In the shoulder-size joints of a robot arm, this part closes the motor space, holds the rotor shaft's rear bearing and carries the brake parts.

Datum: the joint's axis and the housing's shelf, up being away from the motor.
- The housing's bore is 143 mm above the shelf. Six M3 threads in the shelf lie at radius 65, at 30° and every 60°; hexagon standoffs screw down into them.
- The bearing is 40 x 52 x 7, with its lower face 4 mm below the shelf. It must slide, pressed down by a wave spring 1.2 mm high.
- The motor's windings reach to 5.5 mm below the shelf, from radius 44.8 outward.
- Brake and encoder reader stand at 120° and -120°, each on two M3 screws 45 mm out and 8.5 mm to either side. The brake pin takes 105 N.
- Three motor leads, 2.2 mm thick, come up at radius 50, at 24°, with their plug already on. A split rubber bush, made for a 7 mm hole in a 6 mm plate, goes round them.
- The arm's cables pass beyond a chord 63.5 mm from the axis, at 0°.

60 a year.

Bearing and housing must share one axis, so this is a turned part: 6061-T6, with the bearing's seat and the rim held to close limits.

The disc is 6 mm thick and 142.96 mm across, a sliding fit in the 143 mm bore. A collar reaches 4 mm below it and makes the seat long enough for the bearing. It ends at radius 30, well inside the windings. The seat is 52.04 mm wide, so the outer ring can slide, and 8.2 mm deep: 7 for the bearing and 1.2 for the spring. A lip 1.8 mm thick backs the spring and leaves a 48 mm opening for the shaft.

Six 3.4 mm holes pass the standoffs' threads, which clamp the plate to the shelf. The four M3 threads for brake and reader go through the full 6 mm.

One side is milled flat at 63.5 mm to let the cables by. From that flat a 5 mm slot runs to a 7 mm hole at the leads' place. The leads slip in sideways, so the plug never has to fit through the hole.

The model, in build123d:

```python
"""Large bearing plate. The housing's shelf lies at z = 14; z points up, away from the motor, and x to the cables' side, at 0 degrees."""

import math
from collections import namedtuple
from types import SimpleNamespace as Sizes
from build123d import *

WALL = 4
PLAY = 0.04
LEAD_HOLE = 7
LEAD_SLOT = 5
BEARING_W = 7
BEARING_RISE = 12
BEARING_DROP = 4
PRELOAD_H = 1.2
PLATE_T = 6
BOARD_T = 1.6
BOARD_RISE = 20
LEAD_ANGLE = 24
FOOT_SCREW = (7, 8.5)  # screws of solenoid and reader: beyond the brake wheel, to each side


def joint_size(**given):
    """One size of joint. Its origin is where the barrel's axis meets the side port's; z points to the lid, x out of the port."""
    j = Sizes(**given)
    j.r = j.d / 2
    j.face = 1 - j.drop  # the gear's output face
    j.seat = j.face + j.spline_w + j.ring_w + j.brim  # where the gear sits in the housing
    j.floor = j.seat + j.bulkhead
    j.stack_z = j.floor + 1.5 + j.coil
    j.deck = j.stack_z + j.stack + j.coil + 5.5  # carries the bearing plate
    j.plate = j.deck + PLATE_T
    j.board = j.plate + BOARD_RISE
    j.boss = j.board + BOARD_T + j.lid_post
    j.flat = j.stator / 2 + 6  # the cables pass outside this
    j.post_angles = [j.first_post + 360 * k / j.posts for k in range(j.posts)]
    return j


LARGE = joint_size(name="Large", d=151, drop=82, port=82, top=89, seam=59, slant=15, lid_edge=13, blend=8, posts=6, first_post=30, post_r=65, lid_post=30,
                   spigot=112, ring_screws=0, ring_screw=0,
                   gear=32, gear_d=142, gear_pcd=132, gear_screw=5, gear_screw_l=40, brim=4, ring_w=24, race_d=118, pitch_d=81.3, spline_d=110, spline_w=14, spline_pcd=100, spline_screw_l=30, bulkhead=8,
                   stator=115, stack=25, coil=6.5, air_d=87, slots=24, poles=28, shaft=40, neck=36, key=17, shaft_bore=31, tube=28, star=38, lead_r=50, core=2.2, board_hole=22, brake_angle=120,
                   motor_nm=4.3, kt=0.19, gear_nm=137, brake_nm=3.8, brake_spring=470, rated=216, peak=330, speed=120, gear_grams=2900, motor_grams=1290)
METRIC = {3: (0.5, 3.4, 5.5, 2.5), 4: (0.7, 4.5, 7, 3), 5: (0.8, 5.5, 8.5, 4), 6: (1, 6.6, 10, 5), 8: (1.25, 9, 13, 6), 10: (1.5, 11, 16, 8)}
DOWN = (0, 0, -1)


def polar(r, angle, *rest):
    return (r * math.cos(math.radians(angle)), r * math.sin(math.radians(angle)), *rest)


def chamfered(points):
    """A closed outline in which (r, z, c) is a corner chamfered by c."""
    out = []
    for k, (r, z, *c) in enumerate(points):
        for other in (points[k - 1], points[(k + 1) % len(points)]) if c else ():
            share = c[0] / math.dist((r, z), other[:2])
            out.append((r + (other[0] - r) * share, z + (other[1] - z) * share))
        out += [] if c else [(r, z)]
    return out


def section(points):
    """The half section of a round piece, to be revolved about z."""
    return Face(Wire.make_polygon([(r, 0, z) for r, z in chamfered(points)]))


def facing(at, way):
    """The place of a screw or a drill that goes in at a point, along a way."""
    return Plane(at, z_dir=-Vector(way)).location


Bore = namedtuple("Bore", "at way d depth thread sink seat reamed through", defaults=(None, 0, None, False, True))


def clearance(points, way, size, depth, sunk=False, seat=0):
    return [Bore(p, way, METRIC[size][1], depth, sink=2.24 * size * sunk, seat=(METRIC[size][2] + 1, seat) if seat else None) for p in points]


def tapped(points, way, size, length, through=False, pitch=None):
    pitch = pitch or METRIC[size][0]
    return [Bore(p, way, round((size - pitch) * 10 + 0.01) / 10, length + (0 if through else 2.5 * pitch), (size, pitch, length), through=through) for p in points]


def bore_section(hole):
    r, over = hole.d / 2, 0.6
    wall = [(r, over), (r, -hole.depth - over * hole.through)]
    if hole.thread:
        major, length = hole.thread[0] / 2, hole.thread[2]
        wall = [(major, over), (major, -length - over)] if hole.through else [(major, over), (major, -length), (r, -length), wall[1]]
    elif hole.sink:
        wall[:1] = [(hole.sink / 2 + over, over), (r, r - hole.sink / 2)]
    elif hole.seat:
        wall[:1] = [(hole.seat[0] / 2, over), (hole.seat[0] / 2, -hole.seat[1]), (r, -hole.seat[1])]
    return section([(0, over), *wall, (0, wall[-1][1] - (0 if hole.through else 0.6 * r))])


def drill(holes):
    """Cuts the holes from the piece that is being built."""
    add([Solid.revolve(bore_section(h), 360, Axis.Z).moved(facing(h.at, h.way)) for h in holes], mode=Mode.SUBTRACT)


def bearing_seat(j):
    return (j.shaft + BEARING_RISE + PLAY) / 2


def bearing_plate_profile(j):
    pocket, low = bearing_seat(j), j.deck - BEARING_DROP
    return [(pocket, low, 0.4), (pocket + 4, low, 0.3), (pocket + 4, j.deck), (j.r - WALL - PLAY / 2, j.deck, 0.6), (j.r - WALL - PLAY / 2, j.plate, 0.3),
            (pocket - 2, j.plate, 0.3), (pocket - 2, low + BEARING_W + PRELOAD_H), (pocket, low + BEARING_W + PRELOAD_H)]


def beside_star(j, angle):
    """Where the solenoid or the reader stands: on the bearing plate, at the brake wheel's rim."""
    return Rot(0, 0, angle) * Pos(j.star, 0, j.plate)


def foot_screws(j, angle, rise=0):
    return [tuple((beside_star(j, angle) * Pos(FOOT_SCREW[0], side * FOOT_SCREW[1], rise)).position) for side in (-1, 1)]


def bearing_plate_holes(j):
    return (clearance([polar(j.post_r, a, j.plate) for a in j.post_angles], DOWN, 3, PLATE_T) + [Bore(polar(j.lead_r, LEAD_ANGLE, j.plate), DOWN, LEAD_HOLE, PLATE_T)]
            + tapped(foot_screws(j, j.brake_angle) + foot_screws(j, -j.brake_angle), DOWN, 3, PLATE_T, True))


j = LARGE

with BuildPart() as shield:
    revolve(section(bearing_plate_profile(j)), Axis.Z)
    split(bisect_by=Plane.YZ.offset(j.flat), keep=Keep.BOTTOM)
    with Locations(polar(j.lead_r, LEAD_ANGLE, j.deck)):
        Box(j.r, LEAD_SLOT, PLATE_T, align=(Align.MIN, Align.CENTER, Align.MIN), mode=Mode.SUBTRACT)
    drill(bearing_plate_holes(j))

result = shield.part
```
